A leaf loader's hose boom swings on a 32 mm upright mast, and this part, fixed to the mast, limits the swing and lets the boom be locked; 500 a year, outdoors. It rests on a bush rim of 48 mm diameter and carries the boom's weight; beside it stand a fixed screw head, 13 mm across and 8 mm high, 42 mm from the mast's axis, and, on the opposite side, a spring pin of 8 mm diameter 46 mm from it. Seen from above, with the boom at rest the screw is 67 degrees counterclockwise of the arm; from there the boom swings 67 degrees counterclockwise and 113 clockwise, locks at rest, 45 degrees either way and 90 clockwise, and may be dragged with 136 N m.

Stop and lock both work at nearly the same radius, so one flat plate can do both jobs. It is 5 mm S235, laser cut, welded to the mast and powder coated.

Half of it is a sector of 56 mm radius. The other half is cut back to a hub of 30 mm radius, which passes the screw head with 5.5 mm to spare. The sector's shoulders are set 6.5 mm off the centreline, half the screw head's width, so the swing is exactly half a turn.

Four 9 mm holes on a 46 mm radius take the pin, with 1 mm of play to let it drop in. Dragging puts 136/0.046 = 3 kN on the pin, or 74 MPa on the hole's edge. At least 5.5 mm of plate is left outside each hole. The 32.4 mm bore slides over the mast for welding.

CAD program (FreeCAD, mm):

```python
"""Stop collar."""

import math

import FreeCAD as App
import Part
from FreeCAD import Vector

FLANGE_T = 5
M8_CLEAR = 9
WELD_PLAY = 0.4
MAST_D = 32
BOOM_SWING = 23
LOCK_AT = 46
LOCK_SWINGS = (45, 0, -45, -90)
STOP_R = 56
STOP_HUB_R = 30
STOP_HEAD_D = 13

lock_angles = [math.radians(BOOM_SWING + swing) for swing in LOCK_SWINGS]
lock_points = [(-LOCK_AT * math.sin(a), -LOCK_AT * math.cos(a)) for a in lock_angles]

upper_half = Part.makeBox(
    2 * STOP_R, 2 * STOP_R, FLANGE_T, Vector(-STOP_R, -STOP_HEAD_D / 2, 0)
)
hub = Part.makeCylinder(STOP_HUB_R, FLANGE_T)

holes = [Part.makeCylinder((MAST_D + WELD_PLAY) / 2, FLANGE_T)]
holes += [Part.makeCylinder(M8_CLEAR / 2, FLANGE_T, Vector(x, y, 0)) for x, y in lock_points]

collar = (
    Part.makeCylinder(STOP_R, FLANGE_T)
    .cut(upper_half)
    .fuse(hub)
    .removeSplitter()
    .cut(holes)
)

result = collar
Part.show(result)
```
